- Carries the three rods of a fan-shaped tail and lets the fan be tilted by hand, after which it must stay put.
- Datum: the tilt axis, which runs across the craft. x runs along the fan's middle rod.
- The fan tilts on a head 2.2 mm wide and 3.3 mm in radius, with a 1.9 mm through hole on the axis.
- On each side of the head sits a rubber ring, 4 mm inside and 1 mm thick, which must be squeezed to 0.8 mm.
- Stops: two horns on the head, which reach 5.2 mm from the axis. Their faces lie 1 mm outside radial lines at −10° and 70°, the ends of the tilt.
- Rods: 0.5 mm carbon, on lines from the middle of the axis, starting 7 mm out: one in the middle, and one 30° to each side, in planes that rise 20° outward.
- Load: 5 mN·m from the air; the rings hold about 20.
- 20 a year.

Friction has to hold the fan, so two cheeks press the rubber rings against the head. Their inner faces are 3.8 mm apart: 2.2 for the head and 0.8 for each ring. The cheeks are 1 mm thick, and round the axis they are 6.6 mm across, which covers the whole ring. Their inner edges are chamfered by 0.3 mm to lead the rings in. A 1.9 mm hole through both takes a screw that sets the squeeze.

A bridge joins the cheeks, from 3.8 to 6.6 mm out. It clears the head by 0.5 mm, but the horns overlap it by 1.4 mm. Being 2 mm thick, it meets them exactly at −10° and 70°, so the bridge is also the stop.

Three legs, 2.2 mm thick, hold the rods in sockets 5 mm deep and 0.55 mm wide.

The legs point in three directions out of one plane, which suits powder printing. The sockets are then drilled to size in a jig.

The model, in CadQuery:

```python
"""Tail fork. About the elevator's axis, with the keel along +x."""

from math import acos, cos, radians, sin
import cadquery as cq

MOUTH = 0.3
GLUE_GAP, PRINT_GAP = 0.05, 0.3  # on the diameter of a drilled socket and of a printed one
YOKE_HEAD_D = 6.6
YOKE_HEAD_W = 2.2
TONGUE_FROM = 3.8
TONGUE_T = 2
RING_GAP = 0.8
FORK_CHEEK_T, FORK_NECK_W, FORK_BRIDGE_TO, FORK_LEG_D, FORK_LEG_FROM, FORK_LEG_L = 1, 2.6, 6.6, 2.2, 6, 12
TRIM_D = 1.6
FAN_ANGLE = 30
FAN_ROD_D = 0.5
FAN_ROD_FROM = 7
FAN_DIHEDRAL = 20  # the fan's halves form a shallow V about a keel rod, and so act as a fin too

FORK_INSIDE = YOKE_HEAD_W / 2 + RING_GAP
FORK_OUTSIDE = FORK_INSIDE + FORK_CHEEK_T


def fan_way(side):
    """Along a tail rod; side 0 is the keel."""
    angle, dihedral = radians(side * FAN_ANGLE), radians(side * FAN_DIHEDRAL)
    return cq.Vector(cos(angle), sin(angle) * cos(dihedral), sin(angle) * sin(dihedral))


def hull_sketch(plane, r, x, s):
    """The outline of a taut band round a circle r at the origin and a smaller one s at x."""
    a = acos((r - s) / x)
    return (
        plane.moveTo(r * cos(a), r * sin(a))
        .threePointArc((-r, 0), (r * cos(a), -r * sin(a)))
        .lineTo(x + s * cos(a), -s * sin(a))
        .threePointArc((x + s, 0), (x + s * cos(a), s * sin(a)))
        .close()
    )


def bar_along(a, b, d):
    """A round bar, or a hole, from a to b."""
    return cq.Workplane(obj=cq.Solid.makeCylinder(d / 2, (b - a).Length, a, b - a))


def socket_hole(floor, mouth, d):
    """A drilled hole with a lead-in, whose cone runs out past the mouth."""
    out = (mouth - floor).normalized()
    lead_in = cq.Solid.makeCone(d / 2, d / 2 + 2 * MOUTH, 2 * MOUTH, mouth - out * MOUTH, out)
    return bar_along(floor, mouth, d).union(cq.Workplane(obj=lead_in))


FORK_SOCKETS = [(fan_way(s) * FAN_ROD_FROM, fan_way(s) * FORK_LEG_L, FAN_ROD_D + GLUE_GAP) for s in (-1, 0, 1)]

fork = (
    hull_sketch(
        cq.Workplane("XZ").workplane(offset=FORK_INSIDE),
        YOKE_HEAD_D / 2,
        FORK_BRIDGE_TO - FORK_NECK_W / 2,
        FORK_NECK_W / 2,
    )
    .extrude(FORK_CHEEK_T)
    .faces(">Y").edges().chamfer(MOUTH)  # leads the rings in
)
fork = fork.mirror("XZ", union=True)
fork = fork.cut(cq.Workplane("XZ").circle((TRIM_D + PRINT_GAP) / 2).extrude(2 * FORK_OUTSIDE, both=True))
fork = fork.union(
    cq.Workplane("XY", origin=(TONGUE_FROM, 0, 0))
    .box(FORK_BRIDGE_TO - TONGUE_FROM, 2 * FORK_INSIDE + FORK_CHEEK_T, TONGUE_T, centered=(False, True, True))
)
for s in (-1, 0, 1):
    fork = fork.union(bar_along(fan_way(s) * FORK_LEG_FROM, fan_way(s) * FORK_LEG_L, FORK_LEG_D))
for hole in FORK_SOCKETS:
    fork = fork.cut(socket_hole(*hole))

result = fork
```
